- Second-stage worm shaft of a hand-cranked tilt drive, standing vertically in a greased housing. It must hold the tilting head when the crank is let go.
- Datum: the height of the tilt wheel's axis; up is +, down is −.
- Tilt wheel: bronze, 36 teeth, normal module 2.5, right-handed, pitch diameter 90.36 mm, axis 59.18 mm away. One shaft turn moves one tooth.
- First-stage wheel: 14 mm bore, from −61 to −85 mm, with a 5 mm cross pin at −79 mm.
- Thrust ball bearings, 12 × 26 × 9 mm: one from +17 to +26 mm, one under the first wheel's hub.
- Plain 12 mm bores: +26 to +36 mm and −95 to −115 mm.
- Room: 34 mm bore around the thread; the shaft enters from below.
- Load: the work puts 80 N m on the tilt wheel, which pushes the shaft up; the head's overhang adds to it.
- 300 a year.

This shaft has to drive the tilt wheel and also stop the wheel from driving back. A single-start thread of module 2.5 on a 28 mm pitch diameter has a lead angle of asin(2.5 / 28) = 5.1°. It holds while friction stays above about 0.085. Greased steel on bronze can fall to about 0.05, so the thread alone may let the head sink when the crank is let go. At 0.05 the work's 80 N m still turns the shaft with 1.8 kN × 14 mm × tan(5.1° − 3.0°) = 0.9 N m, and the head's overhang adds to it. The O-ring on the crank's 15 mm shaft rubs with roughly 0.15 N per mm of its 47 mm girth, a drag of 0.15 × 47 × 7.5 mm = 0.05 N m. That makes 0.5 N m at this shaft, which is too little. So the crank needs a friction drag of at least 0.2 N m, which the 10:1 first stage turns into 2 N m at this shaft. That holds the work's 0.9 N m and leaves 1.1 N m for the head's overhang. The drag is asked of the designers of the gear housing and the crank's bush: an M6 screw in the housing's boss presses a nylon pad, through a hole in the bush, on the crank's 15 mm shaft. At a friction of 0.1, 200 N on the pad adds 200 × 0.1 × 7.5 mm = 0.15 N m to the O-ring's 0.05 N m. The screw is set by the drag measured at the crank, and takes up the pad's wear. The model's housing and bush have no holes for the screw and pad yet, and the drive must not be made before they do. The tilt worm keeps its shape.

The work's 80 N m gives a thrust of 80 / 0.0452 = 1.8 kN. A 21.5 mm shoulder at +17 mm passes it to the upper bearing. Downward thrust goes from a second shoulder, at −61 mm, through the first wheel's hub to the lower bearing.

It is turned from 42CrMo4, nitrided for a hard thread against bronze, and ground on the journals. These are 11.97 mm, for 0.03 mm of clearance.

The thread is 33 mm across, so it passes the 34 mm bore. Beside it the shaft drops to 21.5 mm, just under the 21.75 mm root, so the threading tool runs out freely. The pin hole is 4.98 mm, to grip the pin.

CAD program (build123d, mm):

```python
"""Tilt worm."""

from math import asin, cos, degrees, pi, radians, tan
from typing import NamedTuple
from build123d import *

CLOSE = 0.03
SNUG = 0.02
TIGHT = 0.02
SET_ROOM = 0.5
PITCH = {3: 0.5, 4: 0.7, 5: 0.8, 6: 1, 8: 1.25, 10: 1.5, 12: 1.75, 20: 1, 38: 1.5}
CENTRE_H = 175


class Drive(NamedTuple):
    """A right-handed worm and its throated wheel, 20 degree pressure angle."""
    module: float
    teeth: int
    starts: int
    worm_d: float
    worm_l: float
    face: float
    backlash: float

    @property
    def helix(self): return degrees(asin(self.starts * self.module / self.worm_d))
    @property
    def pitch(self): return pi * self.module / cos(radians(self.helix))
    @property
    def lead(self): return self.starts * self.pitch
    @property
    def wheel_d(self): return self.teeth * self.pitch / pi
    @property
    def centres(self): return (self.wheel_d + self.worm_d) / 2
    @property
    def worm_tip(self): return self.worm_d + 2 * self.module
    @property
    def worm_root(self): return self.worm_d - 2.5 * self.module
    @property
    def wheel_tip(self): return self.wheel_d + 2 * self.module
    @property
    def wheel_outside(self): return self.wheel_tip + 0.6 * self.module
    @property
    def ratio(self): return self.starts / self.teeth

    def gap(self, d):
        """Width of the worm's groove at diameter d."""
        return self.pitch / 2 + (d - self.worm_d) * tan(radians(20))


class Bearing(NamedTuple):
    """A thrust ball bearing, ISO 104. It centres on its shaft, and floats in its seat."""
    bore: float
    d: float
    height: float
    washer: float = 3

    @property
    def seat(self): return self.d + 0.5


FIRST = Drive(1.5, 20, 2, 16, 24, 12, 0.1)
TILT = Drive(2.5, 36, 1, 28, 32, 20, 0.1)
TILT_BEARING = Bearing(12, 26, 9)
INPUT_Z = 108
SHAFT_D = 14
SHAFT_TOP = 17
PINION_HUB = 12


def level(z, down=False):
    """The plane at height z, looking up or down."""
    return Pos(0, 0, z) * Rot(180 * down, 0, 0)


class Holes(NamedTuple):
    """Like holes. The z of each place points out of the metal."""
    places: list
    d: float
    depth: float
    kind: str = "drill"  # or tap, ream, bore
    counterbore: tuple = None
    countersink: float = None

    @property
    def core(self):
        """Diameter and depth of the hole under a thread."""
        return round(self.d - PITCH[self.d], 1), self.depth + 3 * PITCH[self.d]

    @property
    def seats(self):
        """Where the screws' heads bear."""
        return [place * Pos(0, 0, -self.counterbore[1] if self.counterbore else 0) for place in self.places]


PIN_Z = -FIRST.face / 2 - PINION_HUB / 2
SHAFT_HOLES = {"pin": Holes([Pos(0, 0, INPUT_Z - CENTRE_H + PIN_Z) * Rot(0, 90, 0) * level(SHAFT_D / 2)], 5 - TIGHT, SHAFT_D + 1, "ream")}


def outline(points, plane=Plane.XY):
    """A face through (u, v) or (u, v, corner radius)."""
    with BuildSketch(plane) as sketch:
        with BuildLine():
            Polyline([p[:2] for p in points], close=True)
        make_face()
        for u, v, *radius in points:
            if radius and radius[0]:
                fillet(sketch.vertices().sort_by_distance((u, v))[0], radius[0])
    return sketch.sketch


def half_section(points):
    """Half section of a turned piece, through (diameter, z), (diameter, z, chamfer) or (diameter, z, 0, radius)."""
    with BuildSketch(Plane.XZ) as sketch:
        add(Plane.XZ.to_local_coords(outline([(d / 2, z, *rest[1:]) for d, z, *rest in points], Plane.XZ)))
        for d, z, *rest in points:
            if rest and rest[0]:
                chamfer(sketch.vertices().sort_by_distance((d / 2, z))[0], rest[0])
    return sketch.sketch


def turn(points):
    revolve(half_section(points), Axis.Z)


def drill(table):
    for holes in table.values():
        steps = [(holes.d, holes.depth), holes.counterbore, holes.core if holes.kind == "tap" else None]
        with Locations(*[place * Pos(0, 0, 1) for place in holes.places]):
            for d, depth in filter(None, steps):
                Cylinder(d / 2, depth + 1, align=(Align.CENTER, Align.CENTER, Align.MAX), mode=Mode.SUBTRACT)
        if holes.countersink:
            with Locations(*holes.places):
                CounterSinkHole(holes.d / 2, holes.countersink / 2, holes.depth, 90)


def worm_groove(drive):
    """The worm's groove, which crosses +x at z = 0."""
    root, over = drive.worm_root, drive.worm_tip + 0.4
    section = outline([(d / 2, way * drive.gap(d) / 2) for d, way in ((root, -1), (over, -1), (over, 1), (root, 1))], Plane.XZ).face()
    coil = Solid.sweep(section, Wire([Edge.make_helix(drive.lead, drive.lead, drive.worm_d / 2)]), is_frenet=True)
    reach = int(drive.worm_l / 2 / drive.pitch) + 1
    for k in range(-reach - drive.starts, reach + 1):
        add(Pos(0, 0, k * drive.pitch) * coil, mode=Mode.SUBTRACT)


PINION_TOP = INPUT_Z - CENTRE_H + FIRST.face / 2
SHAFT_ENDS, SHAFT_STEP, SHAFT_JOURNAL = (PINION_TOP - 52, SHAFT_TOP + 18), PINION_TOP - FIRST.face - PINION_HUB + SET_ROOM, TILT_BEARING.bore - CLOSE
TILT_WORM = [(0, SHAFT_ENDS[0]), (SHAFT_JOURNAL, SHAFT_ENDS[0], 1), (SHAFT_JOURNAL, SHAFT_STEP), (SHAFT_D - SNUG, SHAFT_STEP), (SHAFT_D - SNUG, PINION_TOP), (21.5, PINION_TOP),
             (21.5, -TILT.worm_l / 2), (TILT.worm_tip, -TILT.worm_l / 2), (TILT.worm_tip, TILT.worm_l / 2), (21.5, TILT.worm_l / 2), (21.5, SHAFT_TOP),
             (SHAFT_JOURNAL, SHAFT_TOP), (SHAFT_JOURNAL, SHAFT_ENDS[1], 1), (0, SHAFT_ENDS[1])]

with BuildPart() as worm:
    turn(TILT_WORM)
    worm_groove(TILT)
    drill(SHAFT_HOLES)

result = worm.part
```
